This part joins the front left leg of a drone's landing skid to the frame above it.

Measure from the drone's centre at floor level: x forward, y left, z up. The frame's flat underside is at z = 269, with M5 threads at (252, 156), (255, 133) and (289, 132). The leg is a round tube of 22 mm. The frame's outer edge runs straight from (245, 176) to (317, 131), and the leg stands outside it: its axis meets the level of the underside at (317.5, 148.4), 15 mm beyond the edge, and runs down, leaning 9.8 degrees forward and 6.5 degrees outward. The tube's end stops 8 mm short of the underside, and an M5 bolt crosses it 36 mm down, square to the skid's plane.

A hard landing on one skid pushes 765 N up the leg. The part is splashed with pesticide and fertiliser and hosed down. We build 30,000 drones a year, one of these on each.

All three frame threads lie 28 to 66 mm behind the leg, so the part is a socket with a flange reaching backward. At 30,000 a year I die-cast it in A380 and powder coat it.

The die opens along the leg, so the socket's core draws straight out and the flange comes out at the leg's compound angle without any machining. The bore is then opened to 22.5 mm with a flat-ended cutter, which takes out the draft and leaves the tube 0.25 mm all round. The socket reaches 54 mm down, so it holds 46 mm of tube, with the cross bolt well inside. The leg stands outside the frame, so a socket open at the top would let hose water and spray run into the tube, which has no drain. The casting therefore closes the socket with a roof 3 to 7 mm thick, and the bore stops 1 mm above the tube's end. The tube's other end, in the rear leg's socket, needs a roof too, at least 2.5 mm thick, which I ask of that bracket's designer.

The socket is 31 mm across at the top and tapers by 1 degree, leaving over 3 mm of wall at its mouth. The flange is 5 mm thick and lies flat on the frame, but the leg stands 15 mm outside the frame's edge. The cross bolt passes the upward push to the socket, and the flange bends over that edge with 765 × 15 = 11,500 N mm. A strip of it only 25 mm wide, without the web, has a section modulus of 25 × 5² / 6 = 104 mm³ and sees 110 MPa, where A380 yields at about 160 MPa. If the screw nearest the leg, 14 mm inside the edge, held the flange down alone, it would pull 765 × 15 / 14 = 820 N, and even a soft A2-50 screw yields only at 3,000 N. So both hold. A web, about 5 mm thick at the flange and 3 mm at the socket's mouth, runs toward the screws and stiffens the leg fore and aft.

The part in build123d (millimetres):

```python
"""Front left bracket."""

from math import atan2, copysign, cos, radians, tan
from build123d import *

FRONT, REAR = 1, -1
CLEAR = {3: 3.4, 4: 4.5, 5: 5.5}  # ISO 273 medium
LEVEL = {FRONT: 304, REAR: 392}
FRAME_LOW = -35
SKID = [(-201, 357), (-321, 6), (-155, 19.5), (-88, 77), (140, 77), (208, 11), (302, 11), (345, 110), (317.5, 269)]  # corners of the skid's centre line as (x, z); the last two are the front leg's
SKID_D = 22
SKID_Y = 179
SKID_LEAN = 6.5
SOCKET_L = 54
SOCKET_BOLT = 36
BRACKET_SCREWS = {FRONT: [(252, 156), (255, 133), (289, 132)], REAR: [(161, 163), (161, 148), (195, 113)]}
BRACKET_OUTLINE = {FRONT: [(245, 125), (320, 125), (335, 140), (335, 158), (324, 166), (268, 160), (245, 168)],
                   REAR: [(153, 132), (188, 104), (204, 104), (214, 124), (212, 137), (170, 172), (153, 172)]}
ADD = Mode.ADD
CUT = Mode.SUBTRACT
ALONG_Y = Plane.XZ


def slope(angle):
    return tan(radians(angle))


def rect(x0, x1, y0, y1):
    return [(x0, y0), (x1, y0), (x1, y1), (x0, y1)]


def rounded(points, r=0, inset=0, z=0, closed=True):
    """A wire through corners (x, y) or (x, y, radius), moved inward by inset."""
    corners = [Vector(p[0], p[1], z) for p in points]
    hand = copysign(1, sum(a.cross(b).Z for a, b in zip(corners, corners[1:] + corners[:1])))
    turns = []
    for k, corner in enumerate(corners):
        if not closed and k in (0, len(corners) - 1):
            turns.append([corner])
            continue
        a, b = (corner - corners[k - 1]).normalized(), (corners[(k + 1) % len(corners)] - corner).normalized()
        turn = atan2(a.cross(b).Z, a.dot(b))
        corner += Vector(0, 0, hand).cross(a + b) * (inset / (1 + a.dot(b)))
        radius = points[k][2] if len(points[k]) > 2 else r
        if radius:
            radius = max(radius - inset * copysign(1, turn * hand), 0.3)
            leg = radius * tan(abs(turn) / 2)
            turns.append([corner - a * leg, corner + (b - a).normalized() * (radius / cos(turn / 2) - radius), corner + b * leg])
        else:
            turns.append([corner])
    edges = []
    for k, turn in enumerate(turns):
        if len(turn) > 1:
            edges.append(Edge.make_three_point_arc(*turn))
        if closed or k < len(turns) - 1:
            edges.append(Edge.make_line(turn[-1], turns[(k + 1) % len(turns)][0]))
    return Wire(edges)


def prism(points, z0, z1, draft=0, r=0, inset=0, on=Plane.XY, widest=None):
    """An outline drawn from z0 to z1. It has its size at z0, or at widest, and tapers away from there."""
    widest = z0 if widest is None else widest
    if not draft:
        return on * Solid.extrude(Face(rounded(points, r, inset, z0)), (0, 0, z1 - z0))
    levels = [z0, widest, z1] if min(z0, z1) < widest < max(z0, z1) else [z0, z1]
    return on * Solid.make_loft([rounded(points, r, inset + abs(z - widest) * slope(draft), z) for z in levels], ruled=True)


def pad(points, z0, z1, draft=0, r=0, mode=ADD, **more):
    add(prism(points, z0, z1, draft, r, **more), mode=mode)


def revolved(profile):
    """A profile of (radius, z) or (radius, z, fillet), revolved about Z."""
    return Solid.revolve(Plane.XZ * Face(rounded(profile)), 360, Axis.Z)


def turned(profile, spots=((0, 0),), on=Plane.XY, mode=ADD):
    solid = revolved(profile)
    add([on.location * Pos(x, y) * solid for x, y in spots], mode=mode)


def boss(d, z0, z1, draft=0, spots=((0, 0),), on=Plane.XY, mode=ADD):
    """Round bosses or cored holes, d across at z0 and tapering toward z1."""
    turned([(0, z0), (d / 2, z0), (d / 2 - abs(z1 - z0) * slope(draft), z1), (0, z1)], spots, on, mode)


def hole(at, along, d, depth, **more):
    return dict(at=tuple(Vector(at)), along=tuple(Vector(along)), d=d, depth=depth, **more)


def drill(holes):
    """Drilled, tapped and reamed holes. Threads are plain, at the major diameter."""
    cutters = []
    for h in holes:
        r, depth = h["d"] / 2, h["depth"]
        wide, reach = (h["tap"] / 2, h["tap_depth"]) if "tap" in h else (h.get("ream", 0) / 2, depth - 0.5)
        mouth = [(wide, -0.5), (wide, reach), (r, reach)] if wide else [(r, -0.5)]
        if "countersink" in h:
            mouth = [(h["countersink"] / 2 + 0.5, -0.5), (r, h["countersink"] / 2 - r)]
        profile = Plane.XZ * Face(rounded([(0, -0.5), *mouth, (r, depth), (0, depth + 0.6 * r)]))
        cutters.append(Plane(h["at"], z_dir=h["along"]) * Solid.revolve(profile, 360, Axis.Z))
    add(cutters, mode=CUT)


def skid_point(corner, side=1):
    return Vector(corner[0], side * (SKID_Y - corner[1] * slope(SKID_LEAN)), corner[1])


def leg_plane(end, side):
    """Where a skid's leg meets the level of a cross frame's underside: Z down the leg, Y square to the skid."""
    top, knee = (skid_point(c, side) for c in (SKID[:2] if end == REAR else SKID[:-3:-1]))
    return Plane(top, x_dir=Vector(0, end, end * side * slope(SKID_LEAN)).cross(knee - top), z_dir=knee - top)


BRACKET_T = 5
BORE_END, CORE_END = 7, 5  # the tube ends at 8; the roof left above keeps water out of it


def bracket_top(end, side):
    """The cross frame's underside in a bracket's own coordinates, whose Z runs down the leg."""
    return Plane(leg_plane(end, side).location.inverse() * Pos(0, 0, LEVEL[end] + FRAME_LOW))


def bracket_holes(end, side):
    top = bracket_top(end, side)
    return [hole((0, 15, SOCKET_BOLT), (0, -1, 0), CLEAR[5], 31),
            *(hole(top.from_local_coords((end * u, side * y)), -top.z_dir, CLEAR[5], BRACKET_T + 0.5) for u, y in BRACKET_SCREWS[end])]


cast = False
end = FRONT
side = 1
cast = cast

top = bracket_top(end, side)
flange = [tuple(top.from_local_coords((end * u, side * y)))[:2] for u, y in BRACKET_OUTLINE[end]]
reach, rise = {FRONT: (56, 13), REAR: (40, 17)}[end]
with BuildPart() as bracket:
    pad(flange, -20, 20, 1.5, 5)
    split(bisect_by=top.offset(-BRACKET_T))
    boss(31, -8, SOCKET_L, 1)
    add(prism(rect(12, reach + 5, -2.8, 2.8), -20, SOCKET_L, 1) & prism([(10, -20), (reach, -20), (reach, 8 - rise), (10, SOCKET_L - 1)], -4, 4, on=ALONG_Y))  # web
    split(bisect_by=top, keep=Keep.BOTTOM)
    boss(SKID_D - 0.3, SOCKET_L, CORE_END, 1, mode=CUT)
    if not cast:
        boss(SKID_D + 0.5, SOCKET_L, BORE_END, mode=CUT)  # flat-ended, to spare the roof
        drill(bracket_holes(end, side))

result = bracket.part
```
